Objects held by a robot's thumb also touch its first segment, which is bare aluminium there. That segment has a flat seat 14.4 mm wide, sunk 1 mm below the surface that follows it toward the tip. The seat is usable from 1 to 11 mm beyond the thumb's curl axis, and a slot 6.1 mm wide runs along its middle and on past it, with a moving link deeper inside. Provide a grip surface that fills the seat and covers the slot to about 14.5 mm. 40 a year, for dry indoor work.

The seat is flat and shallow, so a piece of 1 mm nitrile sheet fills it flush. Cutting needs no mould, which at 40 a year would never pay.

The main part is 13.8 mm wide and 10 mm long, 0.3 mm inside the seat's edge on each side so that it doesn't catch. It bridges the slot and is glued to the lands beside it, about 3.85 mm wide each, or 75 mm² in all with the corners rounded.

A tongue 5.9 mm wide continues to 14.5 mm. It lies in the mouth of the 6.1 mm slot, where the seat has already ended, and covers the link there. Corners are 1.5 mm on the body and 0.5 mm on the tongue.

CAD program (CadQuery, mm):

```python
"""Thumb pad."""

import cadquery as cq

SIDE_PLAY = 0.2
PHALANX_WIDTH = 14.4
CRANK_SLOT = 6.1
THUMB_PAD_SPAN = (1, 11)
THUMB_PAD_TONGUE = 14.5
THUMB_PAD_THICK = 1
THUMB_PAD_CORNER = 1.5


def slot(width, v0, v1, r):
    return (
        cq.Workplane("XY", origin=(0, v0, 0))
        .box(width, v1 - v0, THUMB_PAD_THICK, centered=(True, False, False))
        .edges("|Z")
        .fillet(r)
    )


pad = slot(PHALANX_WIDTH - 0.6, *THUMB_PAD_SPAN, THUMB_PAD_CORNER)
tongue = slot(CRANK_SLOT - SIDE_PLAY, THUMB_PAD_SPAN[0], THUMB_PAD_TONGUE, 0.5)

result = pad.union(tongue)
```
